- Background: a robot's forearm rolls on a thin crossed roller ring, mounted ahead of a reducer. This ring-shaped part carries the bearing's fixed outer ring. Datum: roll axis and the reducer's seating face, z = 0.
- Reducer flange: 147 mm across, 11 mm thick, true to the axis. Twelve M5 screw heads on a 132 mm circle stand up to z 16.
- Bearing: outside diameter 135 mm, near face at z 24. Only its outer ring may be touched, outside 127 mm.
- A bearing housing with a 135 mm bore clamps the ring from the far side. Its end lies at z 22, and it must take its centre from this part.
- Eight M5 screws on a 162 mm circle, at 0, 38, 82, 128, 180, 232, 278 and 322°, pass through both into the drive housing, 176 mm across.
- Tilt load up to 300 N m. 60 a year.

The screws' force must reach the bearing ring and nothing else. The body is therefore 21.7 mm long and stops 0.3 mm short of the bearing housing. Only the end of its spigot, at z 24, presses on the ring.

That spigot is 134.97 mm across. It stands 2 mm into the housing's bore and so centres it. The other end fits over the reducer's flange at 147.03 mm. Both diameters are turned in 6061, from thick tube, which saves boring out a solid bar.

The pocket is 16.7 mm deep, so the reducer's screw heads clear by 0.7 mm. A 5 mm web remains to carry the clamping force inward. Its 127 mm opening keeps clear of the inner ring. Outside, the part is 176 mm across, flush with the drive housing. The edge at the visible gap is broken by 0.3 mm.

CAD program (CadQuery, mm):

```python
"""Bearing spacer."""

import math
import cadquery as cq

CLEAR = {3: 3.4, 4: 4.5, 5: 5.5, 6: 6.6, 8: 9, 10: 11, 12: 13.5, 16: 17.5}
FIT = 0.03  # a spigot's play in its bore
LEAD = 0.5  # lead-in chamfer
EDGE_BREAK = 0.3  # on the outer edge at the gap to the bearing housing

WAVE_32_OD = 147  # large-bore series
WAVE_32_OUT = 25
BARREL_D = 176
ROLL_BEARING = (110, 135, 12)
ROLL_SHOULDERS = (117, 127)
SPACER_WEB = 5
SPACER_SPIGOT = 2
BEARING_CIRCLE = 162
NIP_GAP = 0.3  # the two pieces that nip each of its rings stand so far apart, so that their screws bear on the ring alone
BEARING_SCREWS = [
    (BEARING_CIRCLE / 2 * math.cos(math.radians(turn)), BEARING_CIRCLE / 2 * math.sin(math.radians(turn)))
    for turn in (0, 38, 82, 128, 180, 232, 278, 322)
]  # they stand between the screws that hold the drive housing itself

SPACER_L = WAVE_32_OUT - 1 - SPACER_SPIGOT - NIP_GAP


def spacer_outline():
    r = BARREL_D / 2
    rim = (WAVE_32_OD + FIT) / 2
    way = ROLL_SHOULDERS[1] / 2
    spigot = (ROLL_BEARING[1] - FIT) / 2
    web = SPACER_L - SPACER_WEB
    top = SPACER_L + NIP_GAP + SPACER_SPIGOT
    return [(rim + LEAD, 0), (r - LEAD, 0), (r, LEAD), (r, SPACER_L - EDGE_BREAK), (r - EDGE_BREAK, SPACER_L), (spigot, SPACER_L),
            (spigot, top - LEAD), (spigot - LEAD, top), (way, top), (way, web), (rim, web), (rim, LEAD)]


spacer = cq.Workplane("XZ").polyline(spacer_outline()).close().revolve(360, (0, 0), (0, 1))

# Clearance holes
screw_holes = cq.Workplane("XY").pushPoints(BEARING_SCREWS).circle(CLEAR[5] / 2).extrude(SPACER_L)

result = spacer.cut(screw_holes)
```
